A small adjusting screw, 3,600 a year. It moves a steel switch cam inside a gripper's jaw, and its setting must survive the jaw's stops and starts.

Measure from the outer face of the jaw's end wall. The wall is 1.8 mm thick, with a Ø3.1 hole. Behind it is a pocket 14 mm long. The cam in it is 4 mm long with an M3 thread, and the pocket's corners stop it about 1 mm short of either end; use all of that travel. The screw turns but mustn't move along its axis. There is room in the pocket for a DIN 6799 clip, size 2.3, 0.6 thick.

In front of the wall lies a 2.4 mm rubber seal with a Ø4.5 hole, and the screw has to hold it on. In front of the seal is free room of Ø7.6 to 7.5 mm from the wall, where an end cap closes it. With the cap off, a fitter turns the screw from there with a hexagon key. Grease inside, some coolant outside.

The screw is trapped on the wall, steel on steel: a 4.5 mm shoulder in front and the E-clip behind, with 0.1 mm of play. The seal therefore never decides where the cam stands.

The shoulder is 2.1 mm long under a Ø6 head, and the seal is 2.4 mm thick, so the head presses the rubber by 0.3 mm when the shoulder touches the wall. The rubber pushes the screw out through its play until the clip bears, which leaves 0.2 mm. That holds the seal on, and its friction keeps the setting without glue or a lock nut.

The thread ends 15 mm from the wall. It reaches through the cam at its innermost place, and stays 0.8 mm short of the pocket's end.

303 stainless turns freely and stands coolant. The head is 2 mm high and ends 4.1 mm from the wall. Its 2 mm hexagon socket is drilled, then broached 1.8 mm deep; the deeper drilling takes the chips.

The part in build123d (millimetres):

```python
"""Cam screw. Its shoulder seats on z = 0."""

from math import radians, tan
from build123d import *

DRILL_POINT = 140
LEAD_IN = 0.3
JAW_END = 41.8
POCKET_END = 40
CAM_THREAD = 3
CAM_SCREW_L = 15
CAM_HEAD_D, CAM_HEAD_H, CAM_SHOULDER_D = 6, 2, 4.5
CAM_KEY, CAM_KEY_DEPTH, CAM_KEY_HOLE, CAM_KEY_HOLE_DEPTH = 2, 1.8, 2.05, 2.6
HEAD_SQUEEZE = 0.3  # the head presses the jaw seal, which holds the seal on and keeps the setting
CLIP_GROOVE_D = 2.3
CLIP_T = 0.6
END_PLAY = 0.05
CLIP_DEPTH = JAW_END - POCKET_END + END_PLAY  # from the shoulder
SEAL_T = 2.4
CAM_SHOULDER_L = SEAL_T - HEAD_SQUEEZE
ON_BASE = (Align.CENTER, Align.CENTER, Align.MIN)
UNDER_TOP = (Align.CENTER, Align.CENTER, Align.MAX)
UP_AND_OUT = (Align.MIN, Align.MIN)


class Drilled(BasePartObject):
    """A blind hole along -Z that ends in the drill's point; with `thread`, tapped `tapped` deep."""

    def __init__(self, d, depth, thread=0, tapped=0):
        tip = depth + d / 2 / tan(radians(DRILL_POINT / 2))
        mouth = [(thread / 2, 0), (thread / 2, -tapped), (d / 2, -tapped)] if thread else [(d / 2, 0)]
        with BuildPart() as hole:
            with BuildSketch(Plane.XZ):
                Polygon((0, 0), *mouth, (d / 2, -depth), (0, -tip), align=None)
            revolve(axis=Axis.Z)
        super().__init__(hole.part, mode=Mode.SUBTRACT)


def hexagon(flats):
    with BuildSketch() as socket:
        RegularPolygon(flats / 2, 6, major_radius=False)
    return socket.sketch


with BuildPart() as screw:
    Cylinder(CAM_THREAD / 2, CAM_SCREW_L, align=UNDER_TOP)
    Cylinder(CAM_SHOULDER_D / 2, CAM_SHOULDER_L, align=ON_BASE)
    with Locations((0, 0, CAM_SHOULDER_L)):
        Cylinder(CAM_HEAD_D / 2, CAM_HEAD_H, align=ON_BASE)
    ends = screw.edges().filter_by(GeomType.CIRCLE).sort_by(Axis.Z)
    chamfer([ends[0], ends[-1]], LEAD_IN)
    with BuildSketch(Plane.XZ):
        with Locations((CLIP_GROOVE_D / 2, -CLIP_DEPTH - CLIP_T - END_PLAY)):
            Rectangle(CAM_THREAD, CLIP_T + END_PLAY, align=UP_AND_OUT)
    revolve(axis=Axis.Z, mode=Mode.SUBTRACT)
    top = Plane.XY.offset(CAM_SHOULDER_L + CAM_HEAD_H)
    with Locations(top):
        Drilled(CAM_KEY_HOLE, CAM_KEY_HOLE_DEPTH)
    extrude(top * hexagon(CAM_KEY), -CAM_KEY_DEPTH, mode=Mode.SUBTRACT)

result = screw.part
```
